A mower's two rear wheels share one axle beam that rocks under the body, so that both stay on the ground.

Datum: the middle of the rocking axis. x runs across the mower, z up.

- Pivot: a 10 mm pin along the mower, in a fork 57.7 mm wide inside. Rocking ±4°.
- Wheel axles: 17 mm round, in line with x at the datum's height, starting at x ±219. Each has a flat 7 mm below its axis, and is drawn up by a plate with two M5 screws, 28 mm apart, at x ±230. The hubs begin at x ±240.
- Springs 24 mm across press down at x ±55, 30 mm long, from seats at z 44.
- The body's stops, 11.5 mm across, end at x ±77, z 22.7.
- A 4.5 mm lead runs inward from each axle.
- Wheel load 225 N with shock, at x ±270; drive torque 12 N m a wheel.
- Mud, hosing. 3,000 a year.

With one wheel's load at 270 mm, the middle sees 225 x 0.27 = 61 N m. An upside-down channel carries that with little metal, sheds water and draws straight from a die, so I cast it in A380. It is 478 mm long, 30 mm high and about 55 mm wide, with a 4 mm top.

In the middle the cheeks are 7.5 mm thick and hold two flanged bushes. Even with their holes taken out, the section modulus is about 2,600 mm³, which gives 24 MPa. Further out the cheeks thin to 3.5 mm as the moment falls.

Each end has a saddle, open downward, into which the plate draws the axle. Its M5 threads are tapped from below. A crosswise web halfway to each end has a like groove, through which the lead passes.

On top, two shallow rings locate the springs. Closed, each would hold a puddle 4 mm deep, and a gap in its side would open against the spring's lowest coil. So an 8 mm hole in the middle of each ring, cored from below, drains it into the open channel. The moment there is 225 x 0.215 = 48 N m, and the section modulus with the hole taken out is about 2,100 mm³, which gives 23 MPa, no more than in the middle. The flat beside the rings takes 3 mm rubber pads that meet the body's stops at 4°.

CAD program (CadQuery, mm):

```python
"""Rear beam. The origin lies on the ground, 114 below the middle of the rocking axis."""

import math
import cadquery as cq

CAST_DRAFT = 1.5
PITCH = 0.8
LEAD_IN = 0.6
HUB_X = 243
REAR_RADIUS = 114
AXLE_D = 17
AXLE_FLAT = 7
FLAT_FROM, FLAT_TO = -21, -5
CLAMP_X = HUB_X + (FLAT_FROM + FLAT_TO) / 2
CLAMP_SCREW_Y = 14
BUSH_D = 12
REAR_SPRING_X = 55
BEAM_HALF = 27
BEAM_TOP = 128
BEAM_END, BEAM_FOOT = HUB_X - 4, 98
UP = cq.Vector(0, 0, 1)


def tan(degrees):
    return math.tan(math.radians(degrees))


def cone(at, d, height, draft):
    """A round boss or core pin, d across at its root, narrowing by the draft; a negative draft widens it."""
    return cq.Solid.makeCone(d / 2, d / 2 - height * tan(draft), height, cq.Vector(*at), UP)


def whole(half):
    """A plan that is the same on both sides, from its half."""
    return [*half, *((-x, y) for x, y in reversed(half))]


def pad(points, top, foot, radius=3):
    """A counterclockwise outline drawn at the top and widening by the draft to the foot, its end corners rounded."""
    shift = (top - foot) * tan(CAST_DRAFT)
    flat = [cq.Vector(x, y, 0) for x, y in points]
    wide = []
    for before, here, after in zip(flat[-1:] + flat[:-1], flat, flat[1:] + flat[:1]):
        a, b = (here - before).normalized(), (after - here).normalized()
        corner = here + (a + b).cross(UP) * (shift / (1 + a.dot(b)))
        wide.append((corner.x, corner.y))
    outline = cq.Sketch().polygon([*wide, wide[0]]).vertices("<X or >X").fillet(radius + shift)
    return cq.Workplane("XY", origin=(0, 0, foot)).placeSketch(outline).extrude(top - foot, taper=CAST_DRAFT)


def saddle_groove(x0, x1, z):
    """The seat of a wheel axle along x, open downward."""
    r = AXLE_D / 2
    y, h = r * math.cos(math.radians(8)), r * math.sin(math.radians(8))
    foot = y + 20 * tan(8)
    return (
        cq.Workplane("YZ", origin=(x0, 0, z))
        .moveTo(-y, h)
        .threePointArc((0, r), (y, h))
        .lineTo(foot, h - 20)
        .lineTo(-foot, h - 20)
        .close()
        .extrude(x1 - x0)
    )


def corners(x, y):
    return [(s * x, t * y) for s in (1, -1) for t in (1, -1)]


# the beam's outside
low = REAR_RADIUS - AXLE_FLAT + 0.3
plan = [(190, -BEAM_HALF), *whole([(BEAM_END, -19), (BEAM_END, 19), (190, BEAM_HALF)]), (-190, -BEAM_HALF)]
side = whole([(120, BEAM_FOOT), (205, low), (250, low), (250, 140)])
beam = pad(plan, BEAM_TOP, BEAM_FOOT).intersect(
    cq.Workplane("XZ").polyline(side).close().extrude(40, both=True)
)

# cells and the channel that joins them, open downward
cells = [
    [(12, -20.5), (108, -23.5), (108, 23.5), (12, 20.5)],
    [(111.5, -23.5), (190, -23.5), (222, -18), (222, 18), (190, 23.5), (111.5, 23.5)],
]
for cell in cells:
    core = pad(cell, BEAM_TOP - 4, 90)
    beam = beam.cut(core).cut(core.mirror("YZ"))

channel_foot = 19.5 + (BEAM_TOP - 4 - 90) * tan(CAST_DRAFT)
channel = (
    cq.Workplane("YZ")
    .polyline([(-channel_foot, 90), (channel_foot, 90), (19.5, BEAM_TOP - 4), (-19.5, BEAM_TOP - 4)])
    .close()
    .extrude(100, both=True)
)
beam = beam.cut(channel)

# axle seats
for x0, x1 in ((215, 245), (100, 120)):
    groove = saddle_groove(x0, x1, REAR_RADIUS)
    beam = beam.cut(groove).cut(groove.mirror("YZ"))

# corner notches
flare = 6 * tan(8)
notches = (
    cq.Sketch()
    .rarray(2 * (BEAM_END - 1), 2 * 20.5, 2, 2)
    .rect(24 + 2 * flare, 24 + 2 * flare)
    .reset()
    .vertices()
    .fillet(3 + flare)
)
beam = beam.cut(
    cq.Workplane("XY", origin=(0, 0, BEAM_TOP + 1)).placeSketch(notches).extrude(-6, taper=8)
)

# spring seats
for x in (REAR_SPRING_X, -REAR_SPRING_X):
    beam = (
        beam.union(cq.Workplane(obj=cone((x, 0, BEAM_TOP - 1), 18, 5, 3)))
        .cut(cq.Workplane(obj=cone((x, 0, BEAM_TOP), 12, 5, -3)))
        .cut(cq.Workplane(obj=cone((x, 0, BEAM_TOP - 5), 8, 6, CAST_DRAFT)))  # the rings drain into the channel
    )

# tapped holes of the axle clamps
core_r = (5 - PITCH) / 2
deep = 11.5 + 1.6 * PITCH
tapped = (
    cq.Workplane("XZ")
    .polyline([(0, -2), (2.5, -2), (2.5, 11.5), (core_r, 11.5), (core_r, deep), (0, deep + core_r / tan(70))])
    .close()
    .revolve(360, (0, 0, 0), (0, 1, 0))
)
for x, y in corners(CLAMP_X, CLAMP_SCREW_Y):
    beam = beam.cut(tapped.translate((x, y, low)))

# rocking axis, chamfered at both cheeks
beam = beam.cut(
    cq.Workplane("XZ", origin=(0, 0, REAR_RADIUS)).circle(BUSH_D / 2).extrude(40, both=True)
)
cheek_y = BEAM_HALF + (BEAM_TOP - REAR_RADIUS) * tan(CAST_DRAFT)
chamfer_r = BUSH_D / 2 + LEAD_IN + 0.4
for s in (1, -1):
    chamfer = cq.Solid.makeCone(
        chamfer_r, 0, chamfer_r, cq.Vector(0, s * (cheek_y + 0.4), REAR_RADIUS), cq.Vector(0, -s, 0)
    )
    beam = beam.cut(cq.Workplane(obj=chamfer))

result = beam
```
